- Job: close the top of a pallet truck's battery box. It comes off with hand tools so that the battery can be hoisted out.
- Datum: the outer face of the box's upright back plate, and the floor.
- Box sides: 8 mm plate, 790 mm over their outer faces. Their top edges start at 845 mm, with a 32 mm radius at the back plate, and climb at 7.7° away from it.
- The back plate's top edge is at 814 mm, below that corner.
- The opposite wall stands 214 to 222 mm from the datum.
- A fixed hood begins 236 mm from the datum; the box rises 115 mm past it and must not touch.
- Overhead: the sensor pole's arm, 100 mm wide, crosses the middle of the box from 108 mm behind the datum face onward, its underside 1134 mm above the floor. The pole stands on the arm, over the battery; with its sensors and aerials it is 356 mm wide and reaches 2372 mm above the floor. The battery is 300 mm high; its two lifting eyes are 490 mm apart, one on each side of the arm.
- Indoors; no working load.
- 300 a year.

A cover with no working load can be one sheet: 2 mm DC01, which bends easily, laser-cut and given a single bend across its 790 mm width.

The bend has an inside radius of 32 mm and turns through 82.3°, so the sheet lies on the corners and sloping edges of the box sides. The front lip hangs down to 800 mm and laps the back plate by 14, which closes that joint without a seal strip. The top runs to 226 mm, over the far wall, and stays 10 mm short of the hood as the box rises.

Four 4.5 mm holes, 60 and 205 mm from the back and centred over the 8 mm side plates, take M4 button-head screws into their edges. Four screws off, and the battery can be hoisted, though not straight up, because the pole's arm crosses over it. With the forks down there are 1134 − 814 = 320 mm between the back plate and the arm. A single hook over the battery would meet the pole, so hang an upright sling to each eye, one on each side of the arm, from a spreader beam above the aerials. Lift the battery, then draw it out over the back plate, with 20 mm to spare.

The part in CadQuery (millimetres):

```python
"""Battery lid."""

import math
import cadquery as cq

SIDES = (-1, 1)
CLEAR = {3: 3.4, 4: 4.5, 5: 5.5, 6: 6.6, 8: 9, 10: 11, 12: 13.5}  # ISO 273 medium
BODY_W = 790
BOX_T = 8
BOX_TOP = 845
BOX_RAKE = 7.7
BOX_R = 32
LID_T, LID_END, LID_LOW, LID_SCREWS = 2, 226, 800, (60, 205)


def tan(degrees):
    return math.tan(math.radians(degrees))


def box_top(x):
    return BOX_TOP + x * tan(BOX_RAKE)


cos_rake = math.cos(math.radians(BOX_RAKE))
sin_rake = math.sin(math.radians(BOX_RAKE))
reach = BOX_R * tan((90 - BOX_RAKE) / 2)  # from the sharp corner to the ends of the bend
bend_low = BOX_TOP - reach
bend_x = reach * cos_rake
dx, dz = -LID_T * sin_rake, LID_T * cos_rake  # through the raked sheet

lid = (
    cq.Workplane("XZ")
    .moveTo(0, LID_LOW)
    .lineTo(0, bend_low)
    .tangentArcPoint((bend_x, box_top(bend_x)), relative=False)
    .lineTo(LID_END, box_top(LID_END))
    .lineTo(LID_END + dx, box_top(LID_END) + dz)
    .lineTo(bend_x + dx, box_top(bend_x) + dz)
    .tangentArcPoint((-LID_T, bend_low), relative=False)
    .lineTo(-LID_T, LID_LOW)
    .close()
    .extrude(BODY_W / 2, both=True)
)

top = cq.Plane(origin=(0, 0, BOX_TOP), xDir=(cos_rake, 0, sin_rake), normal=(-sin_rake, 0, cos_rake))
screw_holes = (
    cq.Workplane(top)
    .pushPoints([(x / cos_rake, s * (BODY_W - BOX_T) / 2) for x in LID_SCREWS for s in SIDES])
    .circle(CLEAR[4] / 2)
    .extrude(2 * LID_T, both=True)
)

result = lid.cut(screw_holes)
```
